A cabinet door hangs on lift-off hinges, and anyone could lift it away while it is locked. This small part, welded to the inside of the door, must prevent that and still let an open door come off. With the door shut, its inner skin is the datum: the cabinet's roof ends in a downward lip, 1.5 thick, whose middle is 19 in from the skin. The part should stop 2 below the lip's lower edge and swing freely under it as the door turns. The hinge pins need about 20 of lift to part. Allow for someone heaving upward with 300 N. It is indoors and painted with the door; 60 a year.

The force is upward and the peg sticks out sideways, so what counts is how deep it stands in the direction of the push. A 2 mm strip bent into an L does it. One leg, 25 long, is the foot for welding; the other reaches 35 into the cabinet, 15 past the lip. The strip is 40 wide and stands on edge, with that width upright.

At the foot, 300 N with a lever of 19 gives 5.7 N m. On edge the section modulus is 2 x 40² / 6 = 533 mm³, so the stress is 11 MPa. Laid flat, the same strip has 27 mm³ and would see over 210 MPa, about where this soft sheet yields.

DC01 welds readily to a sheet-steel door. The L is laser-cut with one bend and has no holes. With 2 of lift instead of 20, the hinges stay together.

CAD program (CadQuery, mm):

```python
"""Door peg. It stands on edge under the roof's lip, so that the door lifts off its hinges only when it is open.

The door's inner skin is z = 0 and +z points into the cabinet; the door's height runs along y.
"""

import cadquery as cq

LIGHT, LIGHT_R = 2, 2
PEG = (25, 35, 40)


def angle(foot, height, width, t, r):
    """An L with its heel on the y axis: the foot along +x, the upright along +z."""
    return (
        cq.Workplane("XZ")
        .workplane(offset=-width / 2)
        .polyline([(0, 0), (foot, 0), (foot, t), (t, t), (t, height), (0, height)])
        .close()
        .extrude(width)
        .edges(cq.selectors.NearestToPointSelector((t, 0, t)))
        .fillet(r)
        .edges(cq.selectors.NearestToPointSelector((0, 0, 0)))
        .fillet(r + t)
    )


peg = angle(*PEG, LIGHT, LIGHT_R)

result = peg
```
